The upper end shield of a barrier motor joins the motor to its gearbox and holds the armature's front bearing. The datum is the joint face: above it the gearbox has a 108 mm square flange with a 72 mm bore and four M6 fixings on 88 × 88 mm, and grease stands behind it. A 17 × 40 × 12 bearing has its upper face 4 mm below the datum and must be held both ways against 710 N; a 17 × 30 × 7 lip seal sits above it. The motor's steel tube, 110 mm outside and 104 inside, begins 15 mm below. Four M5 tie rods on a 118 mm circle, 90° apart and ending 1 mm below the datum, pull the tube up against the shield; their angle to the flange is free. Surroundings are −20 to +55 °C, and 3,000 are needed a year.

One casting has to line up three things: gearbox, bearing and tube. It gets a 71.94 mm spigot above, a 103.94 mm spigot below and the bearing's seat between them, turned from both sides after die casting in A380.

On the flange's diagonals, the tie rods would sit 3 mm from the M6 screws. Turned 12° away they are 13 mm apart, enough for washers and bosses. The bosses are tapped M5, 8.5 mm deep, so the rods need no nuts.

The 40 mm seat ends in a shoulder above the bearing, and a circlip groove below it holds the other side. The thrust therefore never depends on a press fit.

A 30 mm seat takes the lip seal. A groove in the upper spigot squeezes a 2 mm O-ring into a 1.5 mm gap, which keeps the grease in the gearbox. Hollows above and below leave a 3.5 mm web, with four ribs to the bearing's boss.

CAD program (build123d, mm):

```python
"""Motor shield."""

import functools
import math
from build123d import *

def polar(radius, angle):
    return radius * math.cos(math.radians(angle)), radius * math.sin(math.radians(angle))


LEAD_IN = 0.5  # the chamfer at the mouth of a seat
ROOT_ROUND = 0.6
WALL = 3.5
RIB_THICK, RIB_HEIGHT = 3, 8
FLANGE_SIZE = 108
FLANGE_BOLTS = 44  # M6 on 88 x 88
SPIGOT_D = 72
SPIGOT_HEIGHT = 8
M6_HOLE = 6.6
B6203 = (17, 40, 12)
MOTOR_SEAL = (17, 30, 7)
SHIELD_CORNER, TIE_BOSS, SKIRT_D = 10, 8.5, 108
SHIELD_FLANGE = 5.5
TUBE_TOP = -15
TUBE_D = 110
TUBE_BORE = 104
REGISTER = 4
REGISTER_PLAY = 0.06
TIE_CIRCLE = 118
TIE_TURN = -12
FRONT_BEARING_Z, MOTOR_SEAL_Z, SHIELD_BOSS_END, SHIELD_THROAT, SHIELD_WEB = -4, 0.7, -22, 27, 4.5
SHIELD_GROOVE_D, SHIELD_GROOVE_WIDTH = 42.5, 1.85  # DIN 472
SPIGOT_GROOVE_D = 69
SPIGOT_GROOVE_WIDTH = 2.7
SPIGOT_GROOVE_Z = 4.4
ON_FLOOR = (Align.CENTER, Align.CENTER, Align.MIN)
HANGING = (Align.CENTER, Align.CENTER, Align.MAX)


def level(z):
    return Plane.XY.offset(z)


def level_faces(shape, z):
    return shape.faces().filter_by(Plane.XY).filter_by_position(Axis.Z, z - 0.01, z + 0.01)


def outline(points, plane=Plane.XY):
    """A face through points (u, v); a third number rounds that corner."""
    with BuildSketch(plane) as sketch:
        with BuildLine():
            FilletPolyline(*[p[:2] for p in points], radius=[p[2] if len(p) > 2 else 0 for p in points], close=True)
        make_face()
    return sketch.sketch


def section(points):
    """The half section (radius, z) of a round piece."""
    return outline(points, Plane.XZ)


def drafted(sketch, height, angle):
    """A level sketch extruded along Z; its sides lean in by the draft angle, or out if that is negative."""
    solids = []
    for face in sketch.faces():
        prism = Solid.extrude(face, (0, 0, height))
        sides = [f for f in prism.faces() if f.bounding_box().size.Z > abs(height) / 2]
        solids.append(prism.draft(sides, Plane(face.center(), z_dir=(0, 0, math.copysign(1, height))), angle))
    return Compound(solids)


def bored(steps, lead=LEAD_IN):
    """A stepped bore from steps (diameter, mouth, floor), with a lead-in at its first mouth."""
    d, mouth, floor = steps[0]
    points = [(0, mouth), (d / 2 + lead, mouth), (d / 2, mouth + math.copysign(lead, floor - mouth)), (d / 2, floor)]
    for d, mouth, floor in steps[1:]:
        points += [(d / 2, mouth), (d / 2, floor)]
    with BuildPart() as bore:
        revolve(section([*points, (0, floor)]), Axis.Z)
    return bore.part


TIE_RODS = [polar(TIE_CIRCLE / 2, 45 + TIE_TURN + 90 * k) for k in range(4)]
REGISTER_R = (TUBE_BORE - REGISTER_PLAY) / 2
SHIELD_BORES = (  # diameter, mouth and floor, from below and from above
    [(B6203[1], SHIELD_BOSS_END, FRONT_BEARING_Z), (B6203[1] - 6, FRONT_BEARING_Z, FRONT_BEARING_Z + 1), (SHIELD_THROAT, FRONT_BEARING_Z + 1, MOTOR_SEAL_Z)],
    [(MOTOR_SEAL[1], SPIGOT_HEIGHT, MOTOR_SEAL_Z)],
)


@functools.cache
def shield_casting(stock=0):
    """The motor's shield before its bores are cut, with stock on the faces that are turned."""
    spigot, boss = (SPIGOT_D - REGISTER_PLAY) / 2 + stock, B6203[1] / 2 + 4
    lean, foot, rim = stock * 0.4, TUBE_TOP - stock, TUBE_TOP - REGISTER
    with BuildPart() as shield:
        with BuildSketch(level(stock), mode=Mode.PRIVATE) as flange:
            RectangleRounded(FLANGE_SIZE + 0.2, FLANGE_SIZE + 0.2, SHIELD_CORNER)
        add(drafted(flange.sketch, -SHIELD_FLANGE - stock, 1))
        with Locations((0, 0, -SHIELD_FLANGE)):  # the skirt that stands on the tube
            Cone(SKIRT_D / 2 - 0.35, SKIRT_D / 2 - 0.1, -SHIELD_FLANGE - foot, align=HANGING)
        with BuildSketch(level(-SHIELD_FLANGE)):  # bosses for the tie rods
            with PolarLocations(TIE_CIRCLE / 2 - 4, 4, 45 + TIE_TURN):
                SlotCenterToCenter(8, 8.6)
        extrude(amount=SHIELD_FLANGE - TIE_BOSS, taper=3)
        revolve(section([(0, SPIGOT_HEIGHT), (spigot - lean, SPIGOT_HEIGHT), (spigot, 0), (0, 0)]), Axis.Z)
        revolve(section([(0, TUBE_TOP + 1), (REGISTER_R + stock, TUBE_TOP + 1), (REGISTER_R + stock - lean, rim), (0, rim)]), Axis.Z)
        # hollows above and below, four ribs and the bearing's boss
        revolve(section([(MOTOR_SEAL[1] / 2 + WALL, SPIGOT_HEIGHT), (MOTOR_SEAL[1] / 2 + WALL + 0.5, -1, 1.5), (SPIGOT_D / 2 - 5.5, -1, 1.5), (SPIGOT_D / 2 - 5, SPIGOT_HEIGHT)]), Axis.Z, mode=Mode.SUBTRACT)
        with BuildPart(mode=Mode.SUBTRACT):
            revolve(section([(boss - 1, rim), (boss - 1, -SHIELD_WEB), (TUBE_BORE / 2 - 3.5, -SHIELD_WEB, 2), (TUBE_BORE / 2 - 2.8, rim)]), Axis.Z)
            with BuildSketch(level(-SHIELD_WEB), mode=Mode.PRIVATE) as ribs:
                Rectangle(TUBE_D, RIB_THICK + 0.5)
                Rectangle(RIB_THICK + 0.5, TUBE_D)
            add(drafted(ribs.sketch, -RIB_HEIGHT, 3), mode=Mode.SUBTRACT)
        with Locations((0, 0, SHIELD_BOSS_END)):
            Cone(boss, boss + 0.8, -SHIELD_BOSS_END - 2, align=ON_FLOOR)
        fillet(level_faces(shield, -SHIELD_WEB).edges(), ROOT_ROUND)
    return shield.part


seat, groove, spigot = B6203[1] / 2, FRONT_BEARING_Z - B6203[2], (SPIGOT_D - REGISTER_PLAY) / 2
low, high, rim = SPIGOT_GROOVE_Z - SPIGOT_GROOVE_WIDTH / 2, SPIGOT_GROOVE_Z + SPIGOT_GROOVE_WIDTH / 2, TUBE_TOP - REGISTER
with BuildPart() as shield:
    add(shield_casting())
    # seats of bearing, circlip and seal, and the O-ring's groove
    for steps in SHIELD_BORES:
        add(bored(steps), mode=Mode.SUBTRACT)
    for cut in (
        [(seat - 1, groove), (SHIELD_GROOVE_D / 2, groove), (SHIELD_GROOVE_D / 2, groove - SHIELD_GROOVE_WIDTH), (seat - 1, groove - SHIELD_GROOVE_WIDTH)],
        [(SPIGOT_GROOVE_D / 2, low), (spigot + 1, low), (spigot + 1, high), (SPIGOT_GROOVE_D / 2, high)],
        [(spigot - 0.5, SPIGOT_HEIGHT), (spigot + 0.5, SPIGOT_HEIGHT), (spigot + 0.5, SPIGOT_HEIGHT - 1)],
        [(REGISTER_R - 0.5, rim), (REGISTER_R + 0.5, rim), (REGISTER_R + 0.5, rim + 1)],
    ):
        revolve(section(cut), Axis.Z, mode=Mode.SUBTRACT)
    with GridLocations(2 * FLANGE_BOLTS, 2 * FLANGE_BOLTS, 2, 2):
        Cylinder(M6_HOLE / 2, SHIELD_FLANGE, align=HANGING, mode=Mode.SUBTRACT)
    with Locations(*TIE_RODS):
        Cylinder(2.5, TIE_BOSS, align=HANGING, mode=Mode.SUBTRACT)

result = shield.part
```
